This part joins pelvis and waist in a small humanoid robot. The datum is the middle of the pelvis block's underside, with x across, y to the rear and z up.

- The pelvis block is 21 x 20 x 35 mm, with screw holes in its rear at z = 7 and 21. Hip brackets, 20 mm deep, flank it up to z = 43.3.
- The waist bracket's web, 20 mm wide in x and 2 mm thick, rests at z = 110. Its holes are at (±4.95, ±4.95) and (0, ±12).
- Four spring struts pivot at x = ±33.3, z = 82, against faces at y = ±15.5. Each pushes up to 6 N.
- Hip servo sockets face rearward at x = ±19, z = 35; their plugs are 4 x 8 mm.
- The waist servo, 20 mm wide in x, stands in its bracket. Its socket faces -x at y = 14, z = 118.5, and takes the same plug, 8 mm along y.
- Seven leads climb each side of the rear.
- When the robot is carried level by its chest, the waist joint takes 5 N m fore and aft.

Indoor use, 20 a year.

The spine has a fork below, a channel above and wings at the sides. No single face suits a print bed, so it is sintered in PA12 without supports.

The fork's gap is 20.6 mm, leaving 5.2 mm walls in front of and behind the pelvis block. Two screws pass through the rear wall. Above, a 20.6 mm channel locates the waist bracket on six pilots, 8 mm deep.

The outer pair of holes, at y = ±12, matters most for carrying. With 5 N m about the edge of the 31 mm deep body, the farthest screw pulls 5000 × 27.5 / 1827 = 75 N.

The side wings end in small bosses, so the strut eyes turn clear of the body. Windows of 6.5 x 11 mm pass the servo plugs. The notch for the waist servo's lead is cut 6 mm deep from the rear face, so it starts at y = 9.5 and clears the plug, which reaches to y = 10, by 0.5 mm. A notch 5 mm deep would start at y = 10.5, and the plug would hit the channel's cheek by 0.5 mm. Tunnels in the rear face take a cable tie round each bundle of leads. An 11 x 62 mm slot runs through the middle and ends 9.5 mm below the bracket's seat.

The part in build123d (millimetres):

```python
"""Spine, at its height in the robot: z = 0 is the floor, and the brief's datum lies at z = 439."""

import math
from functools import cache
from build123d import *

M3_CLEAR = 3.2
PILOT = 2.3
PILOT_DEPTH = 9.5
BOSS_D = 7.0
PLAY = 0.3
FORK_PLAY = 0.3  # a bent U is this much wider than what it straddles; its screws draw the cheeks in
LEAD_IN = 0.4
SERVO_H = 40.0
HORN_SPAN = 50.0
HORN_PCD = 14.0
MOUNT_X = 19.0
PORT_X = 27.0
PORT_Z = -14.0
SHEET = 2.0  # all bends have one thickness as their inner radius
BRACKET_W = 20.0
LONG_SPAN, LONG_BACK = HORN_SPAN + FORK_PLAY + 2 * SHEET, 28.5
SHORT_SPAN, SHORT_BACK = SERVO_H + FORK_PLAY + 2 * SHEET, 16.5
SHORT_REACH = MOUNT_X + SHORT_BACK  # shaft to the back of a short bracket on the servo's tail
HORN_R = HORN_PCD / 2
DIAGONAL = HORN_R * math.cos(math.radians(45))


def corners(u, v):
    return [(a * u, b * v) for a in (1, -1) for b in (1, -1)]


WEB_INNER = corners(DIAGONAL, DIAGONAL)  # (across, along the web); takes a horn
WEB_WIDE = [(0, s * 12.0) for s in (1, -1)]  # near the short bracket's bends, for the waist's fore-and-aft moment
LEG_BACK = 26.5
LINK_L = 127.0
PIVOT_U = 19.0
FOOT_H = 20.0
SOLE_T = 1.0
HIP_X = 46.0
FOOT_TOP = SOLE_T + FOOT_H
ANKLE_Z = FOOT_TOP + LONG_BACK
SEGMENT = 2 * LEG_BACK + LINK_L - PIVOT_U  # web to web of one parallelogram
KNEE_Z = ANKLE_Z + SHORT_BACK + SEGMENT
HIP_Z = KNEE_Z + SEGMENT + SHORT_BACK
YAW_Z = HIP_Z + LONG_BACK + LONG_SPAN / 2
WAIST_Z = 584.5
SPINE_BOTTOM, SPINE_WAIST, SPINE_TOP, SPINE_D, SPINE_EDGE = 439.0, 508.0, 560.0, 31.0, 2.5
SPINE_TOP_W, SPINE_BOTTOM_W = 40.0, 60.0
SLOT_W, SLOT_L, SLOT_Z, SLOT_EDGE = 11.0, 62.0, 508.5, 1.0
WING_R, WING_BLEND = 4.75, 8.0
PELVIS_W, PELVIS_TOP, PELVIS_SCREWS = 2 * (HIP_X - SHORT_REACH), 474.0, (446.0, 460.0)
NOTCH_DEPTH, PLUG_WAY = 6.0, (6.5, 11.0, 1.5)  # from the rear face to 0.5 past the waist servo's plug; a window that passes a lead's JST XH plug
TIE_LOOP = (10.0, 7.5, 1.5)
TIE_T = 1.0
TIE_W = 2.5
TIE_BAR = 3.5
SPINE_TIE_X, SPINE_TIE_Z = 13.2, 496.0
STRUT_FOOT = (33.3, 521.0)
EYE_D = 9.3
EYE_PLAY = 0.3
X = Vector(1, 0, 0)
Z = Vector(0, 0, 1)
LOW, HIGH = (Align.CENTER, Align.CENTER, Align.MIN), (Align.CENTER, Align.CENTER, Align.MAX)


def across(y):
    """The plane of x and z at y; it extrudes toward the front."""
    return Plane.XZ.offset(-y)


def drill(plane, points, d, depth, both=False, mode=Mode.SUBTRACT):
    """Round holes, or bosses, from a plane of the piece in hand."""
    with BuildSketch(plane) as rounds:
        with Locations(*points):
            Circle(d / 2)
    extrude(rounds.sketch, amount=depth, both=both, mode=mode)


def bosses(plane, points, height, d=BOSS_D):
    drill(plane, points, d, height, mode=Mode.ADD)


def rounded(plane, w, h, r, at=(0, 0), rim=0):
    """A rectangle with round corners, or its rim alone."""
    with BuildSketch(plane) as outline:
        with Locations(at):
            RectangleRounded(w, h, r)
            if rim:
                RectangleRounded(w - 2 * rim, h - 2 * rim, r - rim, mode=Mode.SUBTRACT)
    return outline.sketch


def tie_band(plane, play=0.0):
    """The band of a cable tie, or with play the tunnel for it."""
    (w, h, r), t = TIE_LOOP, TIE_T + play
    extrude(rounded(plane, w + 2 * t, h + 2 * t, r + t, rim=t), amount=TIE_W / 2 + play, both=True, mode=Mode.SUBTRACT if play else Mode.ADD)


TIE_RISE = TIE_LOOP[1] / 2 - TIE_BAR  # from the bar's face to the middle of the loop
SPINE_TIES = [Plane((s * SPINE_TIE_X, SPINE_D / 2 + TIE_RISE, SPINE_TIE_Z), x_dir=X * s, z_dir=Z * s) for s in (1, -1)]


@cache
def make_spine():
    top, foot, (wing_x, wing_z) = SPINE_TOP_W / 2, SPINE_BOTTOM_W / 2, STRUT_FOOT
    seat, gap = WAIST_Z - SHORT_REACH, BRACKET_W + 2 * PLAY
    with BuildPart() as wings:
        with BuildSketch(Plane.XZ) as outline:
            with Locations((0, wing_z)):
                Rectangle(SPINE_TOP_W - 2 * PLAY, 2 * (WING_R + WING_BLEND + PLAY))
                SlotCenterToCenter(2 * wing_x, 2 * WING_R)
            fillet([v for v in outline.vertices() if abs(abs(v.Y - wing_z) - WING_R) < 0.01 and abs(v.X) < top], WING_BLEND)
        extrude(amount=SPINE_D / 2 - EYE_PLAY, both=True)
        bosses(across(SPINE_D / 2), [(s * wing_x, wing_z) for s in (1, -1)], SPINE_D, EYE_D - 2 * LEAD_IN)
    with BuildPart() as spine:
        with BuildSketch(Plane.XZ) as outline:
            Polygon((foot, SPINE_BOTTOM), (top, SPINE_WAIST), (top, SPINE_TOP), (-top, SPINE_TOP), (-top, SPINE_WAIST), (-foot, SPINE_BOTTOM), align=None)
            fillet(outline.vertices().group_by(Axis.Y)[1], SPINE_BOTTOM_W)
            fillet(outline.vertices().group_by(Axis.Y)[0] + outline.vertices().group_by(Axis.Y)[-1], SPINE_EDGE + LEAD_IN)
        extrude(amount=SPINE_D / 2, both=True)
        fillet([e for k in (0, -1) for e in spine.faces().sort_by(Axis.Y)[k].edges()], SPINE_EDGE)
        add(wings.part)
        with BuildSketch(Plane.XZ):
            with Locations((0, SLOT_Z)):
                SlotOverall(SLOT_L, SLOT_W, rotation=90)
        extrude(amount=SPINE_D, both=True, mode=Mode.SUBTRACT)
        fillet([e for k in (0, -1) for f in spine.faces().group_by(Axis.Y)[k] for w in f.inner_wires() for e in w.edges()], SLOT_EDGE)
        drill(Plane.XZ, [(s * wing_x, wing_z) for s in (1, -1)], PILOT, SPINE_D, both=True)
        with Locations((0, 0, seat)):  # channel for the waist bracket
            Box(gap, 2 * SPINE_D, SPINE_D, align=LOW, mode=Mode.SUBTRACT)
        drill(Plane.XY.offset(seat), WEB_INNER + WEB_WIDE, PILOT, SHEET - PILOT_DEPTH - 0.5)
        with Locations((0, SPINE_D / 2, seat + SHEET)):  # notch for the waist servo's lead
            Box(SPINE_BOTTOM_W, 2 * NOTCH_DEPTH, SPINE_D, align=(Align.MAX, Align.CENTER, Align.MIN), mode=Mode.SUBTRACT)
        for plane in SPINE_TIES:  # tunnels for the ties of the legs' leads
            tie_band(plane, PLAY)
        with Locations((0, 0, PELVIS_TOP)):  # fork over the pelvis block and the yaw brackets
            Box(2 * SPINE_BOTTOM_W, gap, SPINE_BOTTOM_W, align=HIGH, mode=Mode.SUBTRACT)
        with Locations(*[(s * (PELVIS_W / 2 - PLAY + foot / 2), 0, YAW_Z + SHORT_SPAN / 2 + PLAY) for s in (1, -1)]):
            Box(foot, gap, SPINE_BOTTOM_W, align=HIGH, mode=Mode.SUBTRACT)
        drill(Plane.XZ, [(0, z) for z in PELVIS_SCREWS], M3_CLEAR, -SPINE_D)
        for s in (1, -1):  # windows for the yaw servos' leads
            extrude(rounded(Plane.XZ, *PLUG_WAY, (s * (HIP_X - PORT_X), YAW_Z - PORT_Z)), amount=-SPINE_D, mode=Mode.SUBTRACT)
    return spine.part


result = make_spine()
```
